This is the middle section of a small servo's housing. It surrounds the motor and electronics and must carry the motor's heat away: about 2 W for long spells, 30 W for seconds in a jam.

Take the lower joint as zero height and the middle of the 40.3 x 20.2 mm outline as X = 0. The upper joint is at 24 mm.

- Motor: 17 mm diameter, X 9.05, height 1 to 23.
- Gear deck above: a 38.5 x 18.4 mm plug, 1 mm deep, cut back to 2.4 mm radius round the screws.
- Bottom cover: a lip of the same outline, 0.6 mm high.
- Circuit board: upper face at 0.7, with tabs 18.4 mm across at X -11 and 7. Live tracks pass under the motor's surround.
- Sensor: 11 mm long, 17 mm over its ears, X -10, hanging from the deck to height 16.
- Four 2 mm clamping screws at X ±17.6, Y ±7.6, full height.
- Rubber lead grommet: neck 5.9 mm wide when free, to be squeezed to 5.6 mm, at the -X end, straddling the lower joint and reaching 0.7 mm above it.

We need 20,000 a year, in a bright colour.

Heat decides the material. Aluminium 6063 spreads it round the whole case, and the part is nearly one constant section, so it is extruded, sawn to 24 mm and milled at the ends. It takes an orange anodise.

The die leaves a 16.6 mm motor void, which is then bored to 17.06 mm. That gives 0.03 mm a side round the motor, close enough to pass heat, with 1.57 mm of wall outside it. The electronics room has 1.3 mm walls.

The four 2.4 mm screw ports open inward through 1.6 mm slits. Closed holes that small would each need a slender core in the die.

Milled recesses, 1.15 mm deep above and 0.7 mm below, take the deck's plug and the board. They leave a 0.8 mm rim and spare the screw posts. The web beside the motor is cut back to 1.15 mm, so it stands 0.45 mm clear of the tracks. A 5.6 mm notch takes the grommet.

CAD program (CadQuery, mm):

```python
"""Centre case. The lower joint is at Z = 5, and the upper one at Z = 29."""

import math
import cadquery as cq

LENGTH, WIDTH, CORNER_R, WALL = 40.3, 20.2, 1, 1.3
CASE_Z = 5
DECK_Z = 29
SEAM = 0.2
SCREW_X, SCREW_Y = 17.6, 7.6
SCREWS = [(sx * SCREW_X, sy * SCREW_Y) for sx in (-1, 1) for sy in (-1, 1)]
RECESS_DEPTH = 1.15
RECESS_RIM = 0.8
RECESS_R = 1.6
POST_R = 2.3
DECK_LIP_H = 1
# Gears: teeth, module
MOTOR_PINION, FIRST_WHEEL = (9, 0.3), (48, 0.3)
THIRD_PINION, OUTPUT_WHEEL = (10, 0.5), (32, 0.5)
OUTPUT_X = -10
CENTRE_X = OUTPUT_X + THIRD_PINION[1] * (THIRD_PINION[0] + OUTPUT_WHEEL[0]) / 2
MOTOR_X = CENTRE_X + MOTOR_PINION[1] * (MOTOR_PINION[0] + FIRST_WHEEL[0]) / 2
FLOOR_Z = DECK_Z - DECK_LIP_H
MOTOR_SEAT, SEAT_LEAD_IN, PORT_D, PORT_SLIT, PORT_SLIT_L, VOID_R = 17.06, 0.3, 2.4, 1.6, 3.8, 0.8
BOARD_RECESS, WEB_RELIEF_W, WEB_RELIEF_ANGLE = 0.7, 3, 48
MOTOR_D = 17
NOTCH_W = 5.6
HEIGHT = DECK_Z - CASE_Z


def level(z):
    return cq.Workplane("XY", origin=(0, 0, z))


def corner_columns(z, height):
    """Four corner fills, each rounded about its screw."""
    centres = [(x + math.copysign(POST_R, x), y + math.copysign(POST_R, y)) for x, y in SCREWS]
    return (
        level(z)
        .pushPoints(centres)
        .rect(4 * POST_R, 4 * POST_R)
        .extrude(height)
        .edges("|Z")
        .fillet(POST_R)
    )


def recess(z, depth):
    """The recess in each end of the centre case, which spares the four screw posts."""
    long, wide = LENGTH - 2 * RECESS_RIM, WIDTH - 2 * RECESS_RIM
    return (
        level(z)
        .rect(long, wide)
        .extrude(depth)
        .cut(corner_columns(z, depth))
        .edges("|Z")
        .filter(lambda e: abs(e.Center().x) > long / 2 - 0.01 or abs(e.Center().y) > wide / 2 - 0.01)
        .fillet(RECESS_R)
    )


def electronics_room():
    """The room for the electronics, between the end wall and the web round the motor."""
    left = WALL - LENGTH / 2
    return (
        level(CASE_Z)
        .box(MOTOR_X - left, WIDTH - 2 * WALL, HEIGHT, centered=(False, True, False))
        .translate((left, 0, 0))
        .cut(level(CASE_Z).moveTo(MOTOR_X, 0).circle(MOTOR_D / 2 + WALL).extrude(HEIGHT))
        .cut(corner_columns(CASE_Z, HEIGHT))
        .edges("|Z")
        .filter(lambda e: abs(e.Center().y) > WIDTH / 2 - WALL - 0.01 or e.Center().x < left + 0.01)
        .fillet(VOID_R)
    )


def screw_port(x, y):
    """A screw port with a slit that opens it towards the inside."""
    plane = cq.Plane(origin=(x, y, CASE_Z), xDir=(-math.copysign(SCREW_Y, x), -y, 0), normal=(0, 0, 1))
    return (
        cq.Workplane(plane)
        .circle(PORT_D / 2)
        .extrude(HEIGHT)
        .moveTo(PORT_SLIT_L / 2, 0)
        .rect(PORT_SLIT_L, PORT_SLIT)
        .extrude(HEIGHT)
    )


def web_relief():
    """An arc-shaped slot with round ends, along the web round the motor."""
    radius, half_w = (MOTOR_D + WALL) / 2, WEB_RELIEF_W / 2
    outer, inner = radius + half_w, radius - half_w
    c, s = math.cos(math.radians(WEB_RELIEF_ANGLE)), math.sin(math.radians(WEB_RELIEF_ANGLE))
    tip_x, tip_y = -radius * c + half_w * s, radius * s + half_w * c
    return (
        cq.Workplane("XY", origin=(MOTOR_X, 0, CASE_Z))
        .moveTo(-outer * c, outer * s)
        .threePointArc((-outer, 0), (-outer * c, -outer * s))
        .threePointArc((tip_x, -tip_y), (-inner * c, -inner * s))
        .threePointArc((-inner, 0), (-inner * c, inner * s))
        .threePointArc((tip_x, tip_y), (-outer * c, outer * s))
        .close()
        .extrude(RECESS_DEPTH)
    )


case = (
    level(CASE_Z)
    .box(LENGTH, WIDTH, HEIGHT, centered=(True, True, False))
    .edges("|Z")
    .fillet(CORNER_R)
    .faces("|Z")
    .edges()
    .chamfer(SEAM)
    .cut(electronics_room())
)
for x, y in SCREWS:
    case = case.cut(screw_port(x, y))

# Recesses for deck and board, with the web cut back from the board's tracks; motor seat and the lead's notch
case = (
    case.cut(recess(DECK_Z - RECESS_DEPTH, RECESS_DEPTH))
    .cut(recess(CASE_Z, BOARD_RECESS))
    .cut(web_relief())
)
seat_r = MOTOR_SEAT / 2
motor_seat = (
    cq.Workplane("XZ", origin=(MOTOR_X, 0, DECK_Z - RECESS_DEPTH))
    .polyline([
        (0, CASE_Z - FLOOR_Z),
        (seat_r, CASE_Z - FLOOR_Z),
        (seat_r, -SEAT_LEAD_IN),
        (seat_r + SEAT_LEAD_IN, 0),
        (seat_r + SEAT_LEAD_IN, RECESS_DEPTH),
        (0, RECESS_DEPTH),
    ])
    .close()
    .revolve(360, (0, 0, 0), (0, 1, 0))
)
notch = level(CASE_Z).moveTo(-LENGTH / 2, 0).rect(4 * WALL, NOTCH_W).extrude(BOARD_RECESS)

result = case.cut(motor_seat).cut(notch)
```
